We need the members that tie the left and right sides of a mobile laboratory machine's frame together. Each one spans between posts or rails whose inner faces are flat, parallel and 796.2 mm apart. Those neighbours are 40 mm wide, and the joint should use their full width.

The worst-placed pair carries a plate with the main drive and the mixing bowl, about 130 kg in all. Allow twice the weight for a castor dropping off a door sill: 1.3 kN on one member, taken at mid-span. Sag under that should stay below 1 mm, since a belt drive hangs there.

They sit inside a closed cabinet that is washed from outside, so damp is likely. Seven go into each machine, 210 a year.

The member is a straight beam with square ends, so I use stock tube: 304 stainless, 40 × 40 × 3 mm, sawn to 796.2 mm. The 40 mm section matches the neighbours and gives a weld all round. Stainless needs no paint inside a damp cabinet.

With 1.3 kN at mid-span on free supports, the moment is 1,300 × 796/4 = 259 N m. The section modulus is about 4,760 mm³ with its rounded corners, so the stress is 54 MPa. Sag is 1,300 × 796³/(48 × 193,000 × 95,000) = 0.75 mm, inside the limit, and welded ends reduce it further.

There are no holes or end cuts. One length then serves all seven places, and the saw needs one stop setting.

The part in build123d (millimetres):

```python
"""Cross rail."""

from build123d import *

SKIN = 1.9
WIDTH = 880
TUBE, TUBE_WALL, TUBE_R = 40, 3, 5
INSET = SKIN + TUBE / 2


def rounded(w, h, r, plane=Plane.XY):
    with BuildSketch() as sketch:
        RectangleRounded(w, h, r)
    return plane * sketch.sketch


def square_tube(length, size=TUBE, wall=TUBE_WALL, r=TUBE_R):
    extrude(rounded(size, size, r), length)
    extrude(rounded(size - 2 * wall, size - 2 * wall, r - wall), length, mode=Mode.SUBTRACT)


def make_tube(length, *section):
    with BuildPart() as part:
        square_tube(length, *section)
    return part.part


result = make_tube(WIDTH - 2 * INSET - TUBE)
```
